This plate joins a slide table to its two piston rods and carries front tooling. Heights are from the machine base and depths from the plate's front: the table's face is at 8 mm, with M4 threads 15.25 mm either side of centre, 24.8 mm up, and a channel 25 mm wide whose roof is 24.7 mm up; bushings on the rods, 10 mm either side and 7.7 mm up, have 10 mm flanges and a 6 mm neck from 2.9 to 6.6 mm, must float 0.5 mm, and are in place before the plate is lowered on. Tooling needs M5 threads 15 mm either side at 16 mm and on centre at 24.8 mm; a snap-in rubber bumper, 7 mm across and 3 mm thick on a 3.1 mm stem, meets the fixed body at 9.5 mm depth, 10.5 mm up, with 420 N, while the rods push 158 N and pull 119 N. The table top is at 30 mm; 6,000 a year.

The plate comes down over finished rods, so its bushing slots open at the foot. Each is stepped: 7 mm wide round the neck and 11 mm round the flanges, which gives the 0.5 mm of float. The web between the flanges is 3.5 mm against a 3.7 mm neck, so end play is 0.2 mm.

I mill it from 6061 flat bar and hard anodise it. Two 5 mm square pilots, 1.5 mm long, enter the table's channel with 0.1 mm of side play in all and bear under its roof. They set the height while the sunk M4 screws are tightened.

The bumper sits in an 8 mm pocket against a 1.5 mm wall, with a 6.5 mm sink behind for its barb. Its 420 N shears that wall at 420 / (π × 6.5 × 1.5) = 14 MPa. The top stops at 29.7 mm, just under the table's.

The part in build123d (millimetres):

```python
"""End plate."""

from build123d import *

width = 39
height = 30
lead_in = 0.3
edge_break = 0.2
pitch = {1.6: 0.35, 2.5: 0.45, 3: 0.5, 4: 0.7, 5: 0.8, 8: 1}  # metric coarse, and M8 x 1
clearance_d = {1.6: 1.8, 3: 3.4, 4: 4.5}
counterbore_d = {3: 6, 4: 7.5}
body_y = 9.5
bore_x, bore_z = 10, 7.7
plate_t = 8
channel_w = 25
channel_z = 24.7
plate_top, plate_foot = height - 0.3, 1
plate_chamfer, foot_chamfer = 2, 1.5
flare, flare_zs = 0.4, (10.7, 9.1)
plate_screw_x = 15.25
plate_screw_z = 24.8
head_sink = 4.2
head_ease = 0.4
pilot_w, pilot_l, pilot_r, pilot_play = 5, 1.5, 1, 0.1  # two pilots enter the table's channel and bear under its roof
tool_holes = [(-15, 16), (0, plate_screw_z), (15, 16)]  # M5 for tooling
recess_w, front_recess = 11, 3
rear_recess, fork_w = 1.5, 7
buffer_z, buffer_sink_d = 10.5, 6.5
buffer_sink, buffer_hole_d = 5, 3
buffer_t = 3
buffer_pocket_d = 8
sides = (-1, 1)
pilot_x, pilot_z = (channel_w - pilot_play - pilot_w) / 2, channel_z - pilot_w / 2
buffer_y = body_y - buffer_t


def facing(way, x=0.0, y=0.0, z=0.0):
    """A place whose own z points along one of the six ways."""
    turn = {"+z": (0, 0, 0), "-z": (180, 0, 0), "+y": (-90, 0, 0), "-y": (90, 0, 0), "+x": (0, 90, 0), "-x": (0, -90, 0)}
    return Location((x, y, z), turn[way])


def mirrored(half):
    """A whole outline from its right half."""
    return [*half, *[(-x, z) for x, z in reversed(half)]]


def eased_hole(d, depth, ease=lead_in):
    CounterSinkHole(d / 2, d / 2 + ease, depth, counter_sink_angle=90)


def tapped_hole(d, depth, drilled=None):
    eased_hole(d, depth, edge_break)
    if drilled:
        Hole((d - pitch[d]) / 2, drilled)


def sunk_hole(d, depth, sink_d, sink):
    Hole(d / 2, depth)
    eased_hole(sink_d, sink, edge_break)


def plate_outline():
    side = width / 2
    return mirrored([(side + flare - foot_chamfer, plate_foot), (side + flare, plate_foot + foot_chamfer), (side + flare, flare_zs[1]),
                     (side, flare_zs[0]), (side, plate_top - plate_chamfer), (side - plate_chamfer, plate_top)])


with BuildPart() as plate:
    with BuildSketch(Plane.XZ):
        Polygon(*plate_outline(), align=None)
    extrude(amount=-plate_t)
    chamfer(plate.faces().sort_by(Axis.Y)[0].edges(), lead_in)
    chamfer(plate.faces().sort_by(Axis.Y)[-1].edges(), edge_break)
    with BuildSketch(Plane.XZ.offset(-plate_t)):
        with Locations(*[(s * pilot_x, pilot_z) for s in sides]):
            RectangleRounded(pilot_w, pilot_w, pilot_r)
    extrude(amount=-pilot_l)
    chamfer(plate.edges().group_by(Axis.Y)[-1], lead_in)
    # Two stepped slots, open downward, take the floating bushings
    for y, depth, slot_w in ((0, front_recess, recess_w), (0, plate_t, fork_w), (plate_t - rear_recess, rear_recess, recess_w)):
        with BuildSketch(Plane.XZ.offset(-y)):
            with Locations(*[(s * bore_x, 0) for s in sides]):
                SlotCenterToCenter(2 * bore_z, slot_w, rotation=90)
        extrude(amount=-depth, mode=Mode.SUBTRACT)
    with Locations(*[facing("-y", s * plate_screw_x, 0, plate_screw_z) for s in sides]):
        Hole(clearance_d[4] / 2, plate_t)
        eased_hole(counterbore_d[4], head_sink, head_ease)
    with Locations(*[facing("-y", x, 0, z) for x, z in tool_holes]):
        tapped_hole(5, plate_t)
    with Locations(facing("-y", 0, 0, buffer_z)):
        sunk_hole(buffer_hole_d, plate_t, buffer_sink_d, buffer_sink)
    with Locations(facing("+y", 0, plate_t, buffer_z)):
        Hole(buffer_pocket_d / 2, plate_t - buffer_y)
    with Locations(facing("+y", 0, buffer_y, buffer_z)):
        eased_hole(buffer_hole_d, buffer_y, edge_break)

result = plate.part
```
